A lamp hangs over a wafer's edge, carried at one end by a post. Design the beam that holds its parts. Datum: centre of the post's top, x away from the wafer.

- Post: 19 x 12 (x, y), two M3 threads at x ±6, wires up a central 4 mm bore.
- Light leaves downward, evenly, over a length of 91 centred on x -57.5.
- Opal diffuser 93.5 x 38 below, on foam 0.7 thick, held by six M2.5 screws, 3 x 2 at 37 x 28. The beam's underside is at -9.5.
- Eighteen 5 mm LEDs, 8.6 long, rim 5.8, hang from a board on top: two rows 12.5 apart, pitch 10.5. Board screws: M3 at 74 x 26.
- A cover of 0.2 kg, 114 x 39 inside with corners of radius 6.5, and centred on x -47.5, is screwed to the ends by M3 at height 8: one at y 0 on the wafer's side, two at y ±8 on the other.
- 400 a year.

Even light needs distance. I make the beam 22 high, so the LEDs' tips stand 14 mm from the diffuser, more than their pitch of 10.5. Between them lies an open chamber, 91 x 20.5 and 14.5 deep, in which the light mixes. How even it is must be tested.

That leaves a roof of 7.5 mm. The LEDs sit in through holes of 6.5, and the roof also takes the cover's threads. The single one at the wafer's end runs between the two rows, with 1.5 mm of metal to the holes on each side.

At the post the underside is stepped up by 9.5. The step's wall lies against the post's side and squares the beam, and 12.5 mm stays above for the two screws and the wires' hole.

The part is milled from 6061-T6 and anodised. Its 113.8 x 38.6 outline slips into the cover with 0.1 and 0.2 of play a side.

CAD program (CadQuery, mm):

```python
"""Lamp housing. The beam of the head. The LEDs look through its roof into the chamber in which their light mixes; the cover's screw lies between their rows.
The origin is the middle of the underside: x -47.5 and height -9.5 from the centre of the post's top."""

import cadquery as cq

NZ = (0, 0, -1)
PITCH = {2.5: 0.45, 3: 0.5, 4: 0.7, 5: 0.8}
CLEAR = {2.5: 2.9, 3: 3.4, 4: 4.5}
TAP_DEPTH = {2.5: 6.5, 3: 8, 4: 10, 5: 6}
BASE_Z = 21  # height of the product's mounting face
BODY_H = 233
TOP_Z = BASE_Z + BODY_H
HEAD_X = 67.5
HEAD_L = 119
HEAD_W = 44
HEAD_GAP = 29.5
HEAD_WALL = 2.5
HEAD_PLAY = 0.2
HEAD_TAP = 6.3
HEAD_Z = TOP_Z + HEAD_GAP
HEAD_SCREW_Z = HEAD_Z + 21.5
HEAD_SCREWS = [(-1, 0), (1, -8), (1, 8)]  # end and y
POST_L = 19
POST_H = 43
POST_X = HEAD_X + HEAD_L / 2 - HEAD_WALL - POST_L / 2
WIRE_BORE = 4
LAMP_Z, LAMP_H, LAMP_R = HEAD_Z + 4, 22, 7  # lamp housing
LAMP_L, LAMP_W = HEAD_L - 2 * HEAD_WALL - HEAD_PLAY, HEAD_W - 2 * HEAD_WALL - 2 * HEAD_PLAY
LAMP_SCREW_PITCH = 12
LIGHT_X = 57.5
CHAMBER, CHAMBER_H = (91, 20.5, 4.5), 14.5
DIFFUSER_SCREWS = (37, 28, 3, 2)  # pitches and counts; the middle pair keeps the foam from bowing it
LIGHT_SCREWS = (74, 26)
LED_COUNT = 9
LED_PITCH = 10.5
LED_ROWS = 12.5
LED_WELL = 6.5
LED_GRID = (LED_PITCH, LED_ROWS, LED_COUNT, 2)


def facing(point, way):
    """A workplane whose z axis points the given way."""
    return cq.Workplane(cq.Plane(origin=point, normal=way))


def rounded(length, width, r, height):
    """A block with rounded upright edges, standing on z = 0."""
    return cq.Workplane("XY").box(length, width, height, centered=(True, True, False)).edges("|Z").fillet(r)


def bore(places, d, depth):
    return places.circle(d / 2).extrude(-depth)


def tap(places, d, depth=None):
    """A blind thread, drilled three pitches deeper."""
    depth = depth or TAP_DEPTH[d]
    return bore(places, d, depth).union(bore(places, d - PITCH[d], depth + 3 * PITCH[d]))


light_top = cq.Workplane("XY", origin=(LIGHT_X - HEAD_X, 0, LAMP_H))
post_top = cq.Workplane("XY", origin=(POST_X - HEAD_X, 0, LAMP_H))

housing = (
    rounded(LAMP_L, LAMP_W, LAMP_R, LAMP_H)
    .cut(rounded(*CHAMBER, CHAMBER_H).translate((LIGHT_X - HEAD_X, 0, 0)))
    .cut(bore(light_top.rarray(*LED_GRID), LED_WELL, LAMP_H - CHAMBER_H))
    .cut(tap(light_top.rarray(*LIGHT_SCREWS, 2, 2), 3))
)

# the step that squares it on the post
step = cq.Workplane("XY", origin=(POST_X - POST_L / 2 - HEAD_X, 0, 0)).box(
    POST_L, LAMP_W, TOP_Z + POST_H - LAMP_Z, centered=(False, True, False)
)
lamp_screws = post_top.pushPoints([(-LAMP_SCREW_PITCH / 2, 0), (LAMP_SCREW_PITCH / 2, 0)])
housing = (
    housing.cut(step)
    .cut(bore(post_top, WIRE_BORE, LAMP_H))
    .cut(bore(lamp_screws, CLEAR[3], LAMP_H))
)

housing = housing.cut(tap(facing((LIGHT_X - HEAD_X, 0, 0), NZ).rarray(*DIFFUSER_SCREWS), 2.5))
for s, y in HEAD_SCREWS:
    housing = housing.cut(tap(facing((s * LAMP_L / 2, y, HEAD_SCREW_Z - LAMP_Z), (s, 0, 0)), 3, HEAD_TAP))

result = housing
```
